- Purpose: keep a battery from sliding sideways in a round canister. One piece stands on each side.
- Datum: the centre of the canister's floor, which is 3 mm stainless steel 316. The canister's inside radius is 131 mm.
- The battery weighs 8 kg and measures 175 × 166 × 125 mm. It rests on a pad 6.7 mm above the floor. The piece faces one of the 175 mm long sides, 83 mm from the datum.
- A strap holds the battery down and in the other direction.
- The battery is lowered in by hand from above, with little view of the floor.
- On one side a connector with an 18 mm nut stands 106 mm from the datum, opposite the battery's middle.
- Worst load: the canister lies on its side, and one piece carries 79 N.
- Dry inside; 60 a year.

With the canister on its side, the load acts at most 24 mm above the floor. A strip 60 mm wide and 3.04 mm thick then sees 79 N × 24 mm / 92 mm³ = 21 MPa, which is light work.

It is cut from 316 sheet, so that it welds to the floor without a change of metal, and gets a single bend.

The upright part is 24 mm high. It stands 84 mm from the centre, 1 mm clear of the battery, so the block drops in yet can't move far. The battery starts 6.7 mm above the floor, so about 17 mm of it lies behind the upright.

Above that, a 16 mm lip leans outward by 20°. It widens the gap at the top from 1 to 6.5 mm, so the battery finds its place unseen. The lip's back reaches 92 mm from the centre, clear of the connector's nut.

The model, in CadQuery:

```python
"""Battery chock. y is the height; the face toward the battery lies on z = 0, and the lip leans away from it."""

import math
import cadquery as cq

STEEL_SHEET = 3.04
CHOCK_W = 60
CHOCK_H = 24
CHOCK_LIP = 16
CHOCK_FLARE = 20
CHOCK_BEND = 4


def polar(r, angle):
    return r * math.cos(math.radians(angle)), r * math.sin(math.radians(angle))


def lean(height, angle):
    return abs(height) * math.tan(math.radians(angle))


t, (rise, out) = STEEL_SHEET, polar(CHOCK_LIP, CHOCK_FLARE)
tip, back = (CHOCK_H + rise, out), polar(t, CHOCK_FLARE + 90)
knees = [(CHOCK_H, 0), (CHOCK_H - lean(t, CHOCK_FLARE / 2), t)]

part = (
    cq.Workplane("YZ", origin=(-CHOCK_W / 2, 0, 0))
    .polyline([(0, 0), knees[0], tip, (tip[0] + back[0], tip[1] + back[1]), knees[1], (0, t)])
    .close()
    .extrude(CHOCK_W)
)
for (y, z), radius in zip(knees, (CHOCK_BEND + t, CHOCK_BEND)):
    part = part.edges("|X").edges(cq.selectors.NearestToPointSelector((0, y, z))).fillet(radius)

result = part
```
